Where a drone's leg meets its skid, a joint must grip both tubes. The skid is 20 mm across and runs straight through; the leg is 18 mm with a 2 mm wall and stands square to it. Their axes cross at the datum, and the leg's end lies 12 mm up from there. The leg leans 20 degrees from upright, and a hard landing puts 910 N on it vertically. Dealers replace bent tubes with hand tools, outdoors and in any weather. The yearly need is 400.

Two crossing bores and a clamp in one small piece suit sintered PA12: no mould, no draft, and some give on impact.

The bores are 20.2 and 18.2 mm, with 3.4 mm of wall round each. The leg's bore stops at 12 mm, so the tube stands on a floor above the skid instead of hanging on friction. Along the leg the landing gives 910 x cos 20° = 855 N on about 92 mm2 of tube end beside the slit, or 9.3 MPa, which nylon bears.

A 2 mm slit runs from the skid's bore up through the stem. Two M3 screws, in ears 14.5 mm either side of the leg's axis and 24 mm up, close it on leg and skid together. The body is 40 mm long on the skid, and the stem ends 38 mm up.

The model, in CadQuery:

```python
"""Tee. Slit from above, so that its two screws close it on leg and skid alike."""

import cadquery as cq

CLEAR = {3: 3.4, 4: 4.5, 5: 5.5}  # clearance holes, ISO 273 medium
SKID_D = 20
LEG_D, LEG_START = 18, 12
TEE_D, TEE_LENGTH = 27, 40
STEM_D, STEM = 25, 38
PLAY = 0.2
EAR, EAR_D, EAR_T = (17.5, 24), 11, 12
SLIT = 2

ears = [(y, EAR[1]) for y in (3 - EAR[0], EAR[0] - 3)]

stem = cq.Workplane("XY").circle(STEM_D / 2).extrude(STEM)
body = (
    cq.Workplane("XZ")
    .circle(TEE_D / 2)
    .extrude(TEE_LENGTH / 2, both=True)
    .union(stem)
    .edges("%CIRCLE")
    .chamfer(1)
)

ear_rods = cq.Workplane("YZ").pushPoints(ears).circle(EAR_D / 2).extrude(EAR_T / 2, both=True)
ear_block = cq.Workplane("XY").box(EAR_T, 2 * EAR[0], EAR[1], centered=(True, True, False))
body = body.union(ear_rods).union(ear_block)

skid_hole = cq.Workplane("XZ").circle((SKID_D + PLAY) / 2).extrude(TEE_LENGTH, both=True)
leg_hole = (
    cq.Workplane("XY")
    .workplane(offset=LEG_START)
    .circle((LEG_D + PLAY) / 2)
    .extrude(STEM - LEG_START)
)
slit = cq.Workplane("XY").box(SLIT, 2 * TEE_LENGTH, STEM, centered=(True, True, False))
screw_holes = cq.Workplane("YZ").pushPoints(ears).circle(CLEAR[3] / 2).extrude(TEE_D, both=True)
body = body.cut(skid_hole).cut(leg_hole).cut(slit).cut(screw_holes)

for s in (1, -1):
    head_holes = (
        cq.Workplane("YZ")
        .workplane(offset=s * EAR_T / 2)
        .pushPoints(ears)
        .circle(7.5 / 2)
        .extrude(s * (TEE_D - EAR_T / 2))
    )
    body = body.cut(head_holes)

result = body
```
